A sheet-metal motor cover hangs on the side of a cast housing, and this part joins the two. Use y from the housing's front edge and z from the machine table.

The housing's flat side runs from y = 0 to 150 and z = 19 to 315, less a 0.5 mm chamfer along its front and back edges. It can be tapped up to y = 30 and from y = 125. On it sit a motor plate (y 28 to 144, z 59 to 226), a 14 mm air fitting at y 21.5, z 240, and a 20 mm breather at y 86, z 241. All must stay open to the cover's inside.

The cover's 2 mm walls meet this part square on. Their outer faces stand at y = 12 and 160 and z = 33 and 297. The cover reaches 205 mm out from the housing and carries a 0.52 kg valve unit.

Below, the base's top is at z = 19. Behind, a swinging cradle starts at y = 174. Coolant must not get in; liquid gasket goes between this part and the housing. 300 a year.

The cover needs a stiff, flat face to seal against the housing, which the edges of 2 mm sheet can't give. An 8 mm frame of S235, laser-cut and then welded to the walls and painted, provides it.

Its window runs from y = 14 to 145 and z = 57 to 254. That clears the motor plate by 1 mm at the back and the air fitting by 0.5 mm at the front. Behind the window only 4.5 mm of flat housing is left to seal on, and the screws on that side are 225 mm apart, so the thickness has to keep this strip straight.

The frame runs on to y = 168, past the housing. This leaves 8 mm outside the cover's back wall for the weld, and 6 mm to the cradle. Its lower edge stays 0.5 mm above the base.

Four 6.6 mm holes take M6 screws, two at the front corners outside the cover and two inside it.

The model, in build123d:

```python
"""Cover flange."""

from build123d import *

CLEAR = {5: 5.5, 6: 6.6, 8: 9, 10: 11}
BASE_T = 19
LEFT = -135
TOP = 315
FLANGE_T = 8
COVER_X = (-340, LEFT - FLANGE_T)
NOTCH_Y = 160  # outer face of the cover's back wall
WINDOW_Y, WINDOW_Z, FLANGE_SCREWS = (14, 145), (57, 254), [(8, 307), (8, 26), (138, 272), (138, 47)]  # window, and all four screws as (y, z)


def panel(us, vs, radius=0, rim=0, holes=(), hole_d=CLEAR[6]):
    """A rectangle between two pairs of limits; with a rim, a frame."""
    w, h = us[1] - us[0], vs[1] - vs[0]
    with BuildSketch() as flat:
        with Locations((sum(us) / 2, sum(vs) / 2)):
            RectangleRounded(w, h, radius) if radius else Rectangle(w, h)
            if rim:
                RectangleRounded(w - 2 * rim, h - 2 * rim, 5, mode=Mode.SUBTRACT)
        if holes:
            with Locations(*holes):
                Circle(hole_d / 2, mode=Mode.SUBTRACT)
    return flat.face()


with BuildPart() as flange:
    with BuildSketch(Plane.YZ.offset(COVER_X[1])):
        add(panel((0, NOTCH_Y + 8), (BASE_T + 0.5, TOP), 2, holes=FLANGE_SCREWS))
        add(panel(WINDOW_Y, WINDOW_Z, 2), mode=Mode.SUBTRACT)
    extrude(amount=FLANGE_T)

result = flange.part
```
